Case for the gearbox that turns a floor robot's side brush; it hangs with its open side down.

Datum: motor axis, motor face z 0, x toward the brush, z down.

- Motor: 24.4 mm can above z 0, 6 mm boss, two M2 threads at y ±8.5.
- Gear pins: 2 mm, at x 11.5 and 25.9. Gear tip radii are 9.4 and 11.2 mm.
- Output gear: x 41.5, tip radius 12.4. Its nylon shaft has a 5.4 mm journal that ends at z 0, with up to 0.8 mm of moulding vestige on that end.
- All teeth lie between z 3 and 12.5. A cover meets the case at z 13.5 and must come off for repair.
- Chassis: three screw bosses for 2.9 mm screws, tops at z 2, at (41.5, 20), (41.5, -20) and (13, 18).

Output torque peaks at 0.06 N m at 140 rpm. Grease inside, dust and hair outside. 100,000 a year.

With so little torque the shaft needs no bush, provided the case itself is a bearing material. Acetal runs well against nylon, bears grease and grips pressed pins, so one moulding does it all.

- **Outline:** 12.6 mm radius at the motor and 15.4 mm at the output. That leaves about 1 mm round the largest gear. The walls are 1.6 to 2 mm thick after draft.
- **Motor screws:** their 4 mm heads lie inside, on the floor at z 2, and reach 10.5 mm from the motor axis. The fillet at the wall's foot leaves the floor flat only to 9.6 mm, and the heads would foul it by up to 0.5 mm in height. So each hole has a flat seat 4.2 mm across at z 2, cut through that fillet.
- **Shaft seat:** a 5.6 mm bore gives 0.2 mm of play. The gear can rise 0.2 mm before it meets the seat's rim at z 2.8, and a full vestige then reaches z -1.0. It would rub in a seat that closed at z -0.8, so this one runs on to z -1.2, 0.2 mm clear. The cap over it ends at z -2.4, which keeps the end 1.2 mm thick.
- **Pins:** they press into 1.97 mm seats, 2 mm deep. The bosses round them end at z 2.8, which is 0.2 mm clear of the gears.
- **Ears:** three, 2 mm thick, from z 0 to 2, so they lie flat on the chassis bosses. Their holes are 3.2 mm.
- **Cover:** two bosses for 2.2 mm screws stand at x 17.1, y ±11, against the side walls, where the first two gears leave room.

CAD program (CadQuery, mm):

```python
"""Brush case."""

import math
import cadquery as cq

WALL, DRAFT, LEAST_DRAFT = 2, 1, 0.6
INSIDE_R, ROOT_R = WALL / 2, WALL / 4  # fillets between two walls, and at the roots of ribs and bosses
GATE_ROOM = 0.8
CLEAR_D = 3.2  # for 2.9 thread-forming screws
SMALL_BOSS_D = 4.6
SMALL_PILOT_D = 1.75
PIN_SEAT_D = 1.97
FINE = 0.5
COARSE = 0.6
PINION_TEETH = 10
SMALL_TEETH = 12
CLUSTER_TEETH = 36
OUTPUT_TEETH = 40
GEAR_Z = 3
END_PLAY = 0.2
PIN_Z = 0.8
CASE_RIM_Z = 13.5
CASE_WALL = 1.8
STEPS = [FINE * (SMALL_TEETH + CLUSTER_TEETH) / 2, COARSE * (SMALL_TEETH + CLUSTER_TEETH) / 2, COARSE * (SMALL_TEETH + OUTPUT_TEETH) / 2]
BRUSH_AXES = [FINE * (PINION_TEETH + CLUSTER_TEETH) / 2 + sum(STEPS[1:k]) for k in range(1, 4)]
MOTOR_BOSS_D = 6
MOTOR_SCREW_D = 2.2
MOTOR_SCREW_Y = 8.5
BRUSH_CASE_R = (12.6, 15.4)
BRUSH_EARS = [(BRUSH_AXES[-1], 20), (BRUSH_AXES[-1], -20), (13, 18)]
BRUSH_COVER_SCREWS = [(17.1, 11), (17.1, -11)]


def tan(degrees):
    return math.tan(math.radians(degrees))


def polar(r, degrees, x=0, y=0):
    return x + r * math.cos(math.radians(degrees)), y + r * math.sin(math.radians(degrees))


def turned(profile):
    """A profile of (radius, z) points, turned about z."""
    return cq.Workplane("XZ").polyline(profile).close().revolve(360, (0, 0, 0), (0, 1, 0))


def pegs(d, z0, z1, points):
    """Round features, d across, from z0 up to z1."""
    return cq.Workplane("XY", origin=(0, 0, z0)).pushPoints(points).circle(d / 2).extrude(z1 - z0)


def boss(z0, z1, d, pilot):
    """A screw boss, d across at its free end z1, cored down to its root z0."""
    root = d / 2 + abs(z1 - z0) * tan(LEAST_DRAFT)
    lead = math.copysign(0.3, z0 - z1)
    mouth, floor = pilot / 2 + 0.04, z0 - 2 * lead
    return turned([(0, z0), (root, z0), (d / 2, z1), (mouth + 0.3, z1), (mouth, z1 + lead), (mouth - abs(z1 - floor) * tan(LEAST_DRAFT), floor), (0, floor)])


def seat_hole(d, mouth, floor, lead):
    """The straight seat of a bush or pin, with a lead-in at its mouth."""
    return turned([(0, floor), (d / 2, floor), (d / 2, mouth - lead), (d / 2 + lead, mouth), (0, mouth)])


def pear(r0, r1, length, z0, z1, draft=0):
    """Two circles `length` apart with their tangents, narrowing from z0 toward z1."""
    turn = math.degrees(math.acos((r0 - r1) / length))
    body = cq.Workplane("XY")
    for z, less in ((z0, 0), (z1, abs(z1 - z0) * tan(draft))):
        near = [polar(r0 - less, a) for a in (turn, 180, -turn)]
        far = [polar(r1 - less, a, length) for a in (-turn, 0, turn)]
        body = (
            body.copyWorkplane(cq.Workplane("XY", origin=(0, 0, z)))
            .moveTo(*near[0])
            .threePointArc(near[1], near[2])
            .lineTo(*far[0])
            .threePointArc(far[1], far[2])
            .close()
        )
    return body.loft(ruled=True)


def ear(x, y):
    """A screw ear that reaches from (x, y) back into the case."""
    out = math.copysign(1, y)
    return (
        cq.Workplane("XY")
        .moveTo(x - 3.5, y - 6 * out)
        .lineTo(x - 3.5, y)
        .threePointArc((x, y + 3.5 * out), (x + 3.5, y))
        .lineTo(x + 3.5, y - 6 * out)
        .close()
        .moveTo(x, y)
        .circle(CLEAR_D / 2)
        .extrude(WALL)
    )


THRUST_Z = GEAR_Z - END_PLAY
BRUSH_L, BRUSH_TOP_D = BRUSH_AXES[-1], 5.4
SEAT_END = -GATE_ROOM - 2 * END_PLAY  # clears the gate's vestige on the journal's end, even when the gear rides up

# The tub with the motor's seat, the wall and the seats of the gear pins
r0, r1 = BRUSH_CASE_R
room = pear(r0 - CASE_WALL, r1 - CASE_WALL, BRUSH_L, CASE_RIM_Z, WALL, DRAFT).faces("<Z").edges().fillet(INSIDE_R)
case = pear(r0, r1, BRUSH_L, 0, CASE_RIM_Z, DRAFT).cut(room)

pins = [(x, 0) for x in BRUSH_AXES[:-1]]
case = case.union(pegs(4.4, WALL, THRUST_Z, pins))
for x, y in pins:
    case = case.cut(seat_hole(PIN_SEAT_D, THRUST_Z, PIN_Z, 0.15).translate((x, y, 0)))

motor_screws = [(0, MOTOR_SCREW_Y), (0, -MOTOR_SCREW_Y)]
case = (
    case.cut(pegs(MOTOR_BOSS_D + 0.1, 0, WALL, [(0, 0)]))
    .cut(pegs(MOTOR_SCREW_D, 0, WALL, motor_screws))
    .cut(pegs(4.2, WALL, WALL + INSIDE_R, motor_screws))  # flat seat for the screw's head, through the fillet at the wall's foot
)

for x, y in BRUSH_EARS:
    case = case.union(ear(x, y))

# The seat of the brush's journal
case = (
    case.union(pegs(BRUSH_TOP_D + 3.4, SEAT_END - 1.2, THRUST_Z, [(BRUSH_L, 0)]))
    .edges(cq.selectors.NearestToPointSelector((BRUSH_L, 0, 0)))
    .fillet(ROOT_R)
    .cut(pegs(BRUSH_TOP_D + 0.2, SEAT_END, THRUST_Z, [(BRUSH_L, 0)]))
)

# The bosses for the cover's screws
case = case.cut(pegs(SMALL_PILOT_D + 1, WALL, CASE_RIM_Z, BRUSH_COVER_SCREWS))
for x, y in BRUSH_COVER_SCREWS:
    case = case.union(boss(WALL - 0.6, CASE_RIM_Z, SMALL_BOSS_D, SMALL_PILOT_D).translate((x, y, 0)))

result = case
```
